- Shields the plugs on top of the small motor that rolls a robot's gripper.
- Datum: the roll axis, and the back face of the block that carries the motor; forward is toward the gripper.
- The block is 10 mm thick and 66 mm wide, and its top edge is 36 mm above the axis. An M3 thread, 10 mm deep, stands in the middle of that edge.
- The motor reaches 30 mm back from the datum face, is 40 mm wide, and its top is 20 mm above the axis.
- A 12 mm lead arrives from the left, 37 mm above the axis and 14 mm behind the face, and bends down to the plugs. It needs headroom up to 45 mm.
- A box on the turning gripper sweeps past from 13 mm ahead of the face, at radii from 44 mm. So do the gripper's own motor, from 11.8 mm ahead at radii from 55 mm, and that motor's shroud, from 4 mm ahead at radii from 72 mm.
- Sun, dust, light knocks.
- One a year.

One light cover a year is a printing job, in ASA for the sun. It is printed on its roof: the hollow then opens upward, and its ceiling lies on the printer's bed.

The hood is a box with 2.4 mm walls, as wide as the block and 30 mm long behind it. It starts 23 mm above the axis, 3 mm clear of the motor. Its ceiling is at 49.6 mm, so the lead fits under it. A 16 mm hole in the left wall gives the 12 mm lead some play.

There is only one thread to hold it. So the roof runs forward as a lip, 10 mm deep and 66 mm wide, that rests on the block's top edge, while the wall below it stands 0.3 mm behind the block. Together they keep the hood from turning about its screw. The M3 × 12 screw is sunk, with 5 mm of plastic under its head and 7 mm in the thread. The lip ends level with the block's front, 3 mm short of the sweeping box and 1.8 mm short of the gripper's motor, which passes in front of its top corners. These corners reach 61.6 mm from the axis, so the shroud passes 10 mm outside them.

The model, in FreeCAD:

```python
"""Roll hood."""

import FreeCAD as App
import Part
from FreeCAD import Vector

SHAFT_HALF = 33
ROLL_X = 116
ROLL_T = 10
CLEAR = {3: 3.4, 4: 4.5, 5: 5.5, 6: 6.6, 8: 9, 10: 11}


def round_edge(shape, r, middle):
    """Rounds the edge that has its middle at the given point."""
    edges = [e for e in shape.Edges if e.CenterOfMass.distanceToPoint(middle) < 1e-4]
    return shape.makeFillet(r, edges)


ROLL_HALF = 36


def make_roll_hood():
    """Covers the plugs of the roll motor. x runs forward along the roll axis, with the block's back face at x = ROLL_X; y is to the left, and z up."""
    corners = [(86, 23), (ROLL_X - 0.3, 23), (ROLL_X - 0.3, ROLL_HALF), (ROLL_X + ROLL_T, ROLL_HALF), (ROLL_X + ROLL_T, 52), (86, 52)]
    points = [Vector(x, -SHAFT_HALF, z) for x, z in corners]
    hood = Part.Face(Part.makePolygon(points + points[:1])).extrude(Vector(0, 2 * SHAFT_HALF, 0))
    hood = round_edge(hood, 0.5, Vector(ROLL_X + ROLL_T, 0, 52))
    hood = round_edge(hood, 4, Vector(86, 0, 52))

    cavity = Part.makeBox(ROLL_X - 2.7 - 88.4, 2 * (SHAFT_HALF - 2.4), 49.6 - 23, Vector(88.4, 2.4 - SHAFT_HALF, 23))
    upright = [e for e in cavity.Edges if e.BoundBox.ZLength > 1]
    cavity = cavity.makeFillet(1, upright)
    hood = hood.cut(cavity)

    hood = hood.cut(Part.makeCylinder(8, SHAFT_HALF, Vector(102, 0, 37), Vector(0, 1, 0)))
    hood = hood.cut(Part.makeCylinder(CLEAR[3] / 2, 52 - ROLL_HALF, Vector(ROLL_X + ROLL_T / 2, 0, ROLL_HALF)))
    hood = hood.cut(Part.makeCylinder(6.2 / 2, 52 - (ROLL_HALF + 5), Vector(ROLL_X + ROLL_T / 2, 0, ROLL_HALF + 5)))
    return hood.removeSplitter()


result = make_roll_hood()
Part.show(result)
```
